The open end of a gripper's air cylinder needs a plug that can be taken out for service, 3,000 a year, tight at 0.7 MPa and proof-tested at 1.05 MPa. Heights count from the mouth: the bore is 21 mm wide down to 2.6 mm, narrows over a cone at 20° to the axis to 20 mm at 4.0 mm, and opens into an air inlet's undercut from 5.9 mm; a circlip fills 1.5 to 2.5 mm and holds the plug from outside. The piston's 13 mm boss comes down to 6.5 mm, the rest of its face to 8.3 mm, and must land with up to 166 N on a rubber ring, 14 x 9 x 1.5 mm, that the plug carries; the seal is a 17.5 x 1.5 mm O-ring.

A round plug with a groove and a recess is a turning job, here from 6061 aluminium bar, anodised.

Its 20.7 mm head rests against the circlip, and a cone behind the head matches the bore's, so the plug can't be pushed in too far; 0.2 mm of play lets the circlip snap in. The 19.9 mm plug carries the O-ring in a groove 17.6 mm across and 1.9 mm wide. That leaves 1.2 mm for the 1.5 mm cord, a squeeze of 20%, on the plain bore between cone and undercut.

The rubber ring lies in a dovetailed pocket, 13.6 mm at the lip and 14.6 mm at the floor, which keeps it in without glue. The plug is 4.3 mm thick, so its rim stands 0.3 mm above the rubber and the boss dips in. The floor is 2.5 mm thick. As a disc held at its edge it sees about 1.25 x 1.05 x (10 / 2.5)² = 21 MPa at proof pressure.

The part in CadQuery (millimetres):

```python
"""End cap."""

import math
import cadquery as cq

LEAD_ANGLE = 30  # lead-in that a seal passes
LEAD_IN = 0.3  # chamfer of bores, pilots and spigots
BORE_D = 20
SEAT_D = 21  # centring recess of the base; the cap's seal (20.6) and the piston's (20.4) pass it and its groove untouched
CLIP_Z = 1.5
CLIP_T = 1
CLIP_GROOVE_W = 1.1
MOUTH_ANGLE = 20  # cone from the circlip's groove into the bore: it leads both seals in and stops the cap
BUMPER_D = 14
CAP_HEAD_D = SEAT_D - 0.3
CAP_D, CAP_T = BORE_D - 0.1, 4.3
CAP_PLAY = 0.2  # between the circlip and the bore's cone
CAP_GROOVE_Z, CAP_GROOVE_D, CAP_GROOVE_W = 1.6, 17.6, 1.9
CAP_FLOOR = 2.5  # under the bumper
POCKET_FLOOR_D, POCKET_LIP_D = BUMPER_D + 0.6, BUMPER_D - 0.4  # dovetailed pocket that keeps the bumper
CAP_Z = CLIP_Z + CLIP_T
MOUTH_Z = CLIP_Z + CLIP_GROOVE_W


def lead_length(step, angle=LEAD_ANGLE):
    """Length of a seal's lead-in that rises by step."""
    return step / math.tan(math.radians(angle))


def turned(*outline):
    """A solid of revolution about Z from its half section (radius, z)."""
    return cq.Workplane("XZ").polyline(outline).close().revolve(360, (0, 0, 0), (0, 1, 0))


def cap_outline():
    """(radius, z) from the outer face in: the head behind the circlip, its cone, and the plug."""
    head, plug = CAP_HEAD_D / 2, CAP_D / 2
    cone = [(r, MOUTH_Z - CAP_Z - CAP_PLAY + lead_length(SEAT_D / 2 - r, MOUTH_ANGLE)) for r in (head, plug)]
    return [(head, 0), *cone, (plug, CAP_T - LEAD_IN), (plug - LEAD_IN, CAP_T)]


def pocket_outline():
    """(radius, z) of the bumper's pocket, from its chamfered mouth to its floor."""
    lip = POCKET_LIP_D / 2
    return [(lip + LEAD_IN, CAP_T), (lip, CAP_T - LEAD_IN), (POCKET_FLOOR_D / 2, CAP_FLOOR)]


cap = turned((0, 0), *cap_outline(), *pocket_outline(), (0, CAP_FLOOR))

# seal groove
groove = (
    cq.Workplane("XY")
    .workplane(offset=CAP_GROOVE_Z)
    .circle(SEAT_D / 2)
    .circle(CAP_GROOVE_D / 2)
    .extrude(CAP_GROOVE_W)
)

result = cap.cut(groove)
```
